A fan with a 120 mm square flange and a 116 mm round inlet sits 2 mm above the rim of an air duct of the same square outline, with corners of 7.5 mm radius and a rim 2 mm wide. This part closes that gap. It must also press the duct down, because nothing else holds it. Four standoffs, 7.1 mm in diameter, pass through on a 105 mm square about the fan's centre. It works in a warm, steady air stream inside electronic equipment, so it must resist flame. The yearly need is 16,000.

The seal has to act as a spring as well, so it is flame-retardant foam, 3 mm thick, squeezed by a third to 2 mm when the fan is screwed down. It is flat, and a steel-rule die cuts it from sheet at little tooling cost.

The outline follows the 120 mm flange. The window is 114 mm square, which leaves 3 mm along each side: wider than the 2 mm rim it lies on, and enough to cut and handle. It covers the round inlet by only 1 mm at the middle of each side.

The window's corners have a 35 mm radius. With small corners, the standoff holes would break into the window; the large radius leaves foam all round them and still clears the inlet. The holes are 7.7 mm, so the seal drops over the standoffs and needs no adhesive to stay in place.

The part in OpenSCAD (millimetres):

```openscad
// Louvre seal.

$fn = 96;

FAN = 120;
FAN_HOLES = 105;
SEAL_T = 3;
SEAL_W = 3;
SEAL_R = 35;
LOUVRE_SEAT = 7.7;

module rounded_square(size, r) {
    offset(r = r)
        square(size - 2 * r, center = true);
}

module opening() {
    rounded_square(FAN - 2 * SEAL_W, SEAL_R, $fn = 192);
}

linear_extrude(height = SEAL_T)
    difference() {
        rounded_square(FAN, (FAN - FAN_HOLES) / 2);
        opening();
        for (x = [-1, 1], y = [-1, 1])
            translate([x, y] * FAN_HOLES / 2)
                circle(d = LOUVRE_SEAT);
    }
```
